A servo motor's stator is a stack 100 mm long, made of identical sheets. Design the sheet. All radii are from the motor's axis.

- Rotor: eight poles, 43.3 mm radius over its band, running gap 0.7 mm, about 0.85 T in the gap, up to 333 Hz.
- Housing: aluminium, bore 128 mm, shrunk on at 200 °C. It must still grip at 120 °C against 43 N m.
- Winding: 24 coil sides, one to a slot, each with 64 wires of 0.8 mm drawn in from the end. Each slot also takes an insulating liner 0.25 mm thick and a closing wedge 0.5 mm thick.
- The sheets are joined into a stack before winding, and the joint may not stand proud of the outside.
- 600,000 sheets a year.

With 600,000 a year, a progressive die is the obvious tool. The sheet is 0.5 mm M400-50A, 200 to a stack; thinner steel would lose less at 333 Hz but needs more strokes.

The bore is 88 mm for the 0.7 mm gap. The outside is 128.25 mm, so the housing grips by 0.25 mm cold and still by about 0.1 mm at 120 °C.

Teeth have parallel sides, 5.4 mm apart, so their flux density is even along their length: 0.85 T × 11.5/5.4 = 1.8 T. The slots between them widen outwards to a round floor at 57.3 mm radius, which bends the liner gently. A slot has about 86 mm², of which the copper takes 32 mm². Behind it 6.8 mm of yoke remains.

The mouth is 2.6 mm wide, and the tooth tips give the wedge an edge to bear on. Six round grooves in the rim take the weld seams below the surface. Each lies behind a tooth, where the yoke is deepest.

The part in CadQuery (millimetres):

```python
"""Stator lamination."""

import math
import cadquery as cq

SHEET = 0.5
STATOR_D, STATOR_BORE = 128, 88
SHRINK_FIT = 0.25  # the stack is so much larger than the bore; the housing goes on at 200 C, and keeps 0.1 of grip at 120 C
SLOTS = 24
TOOTH_W, SLOT_FLOOR_R, SLOT_NECK_R, SLOT_MOUTH = 5.4, 57.3, 45.4, 2.6
WELD_GROOVES, WELD_GROOVE_D = 6, 3
SLOT_ANGLE = 360 / SLOTS
SLOT_ROUND_R = (SLOT_FLOOR_R + TOOTH_W / 2) / (1 + math.sin(math.radians(SLOT_ANGLE / 2)))  # centre of the slot's round floor


def polar(r, degrees):
    return r * math.cos(math.radians(degrees)), r * math.sin(math.radians(degrees))


def lean(depth, degrees):
    return depth * math.tan(math.radians(degrees))


def slot_flank(inset, x):
    """Half the width of a slot on the x axis at x, inset from the teeth."""
    return lean(x, SLOT_ANGLE / 2) - (TOOTH_W / 2 + inset) / math.cos(math.radians(SLOT_ANGLE / 2))


def slot_shape(inset, neck):
    """A slot on the x axis between parallel teeth, with a round floor."""
    radius = SLOT_FLOOR_R - SLOT_ROUND_R - inset
    dx, dy = polar(radius, 90 + SLOT_ANGLE / 2)
    return (
        cq.Workplane("XY")
        .polyline([
            (SLOT_ROUND_R + dx, dy),
            (neck, slot_flank(inset, neck)),
            (neck, -slot_flank(inset, neck)),
            (SLOT_ROUND_R + dx, -dy),
        ])
        .threePointArc((SLOT_ROUND_R + radius, 0), (SLOT_ROUND_R + dx, dy))
        .close()
    )


slot = slot_shape(0, SLOT_NECK_R).extrude(SHEET).val()
lamination = (
    cq.Workplane("XY")
    .circle((STATOR_D + SHRINK_FIT) / 2)
    .circle(STATOR_BORE / 2)
    .extrude(SHEET)
    .polarArray(0, 0, 360, SLOTS)
    .eachpoint(lambda loc: slot.moved(loc), combine="cut")
    .polarArray(SLOT_NECK_R - 1, 0, 360, SLOTS)
    .rect(3, SLOT_MOUTH)
    .cutBlind(SHEET)
    .polarArray(STATOR_D / 2, SLOT_ANGLE / 2, 360, WELD_GROOVES)  # take the weld seams, behind a tooth
    .circle(WELD_GROOVE_D / 2)
    .cutBlind(SHEET)
)

result = lamination
```
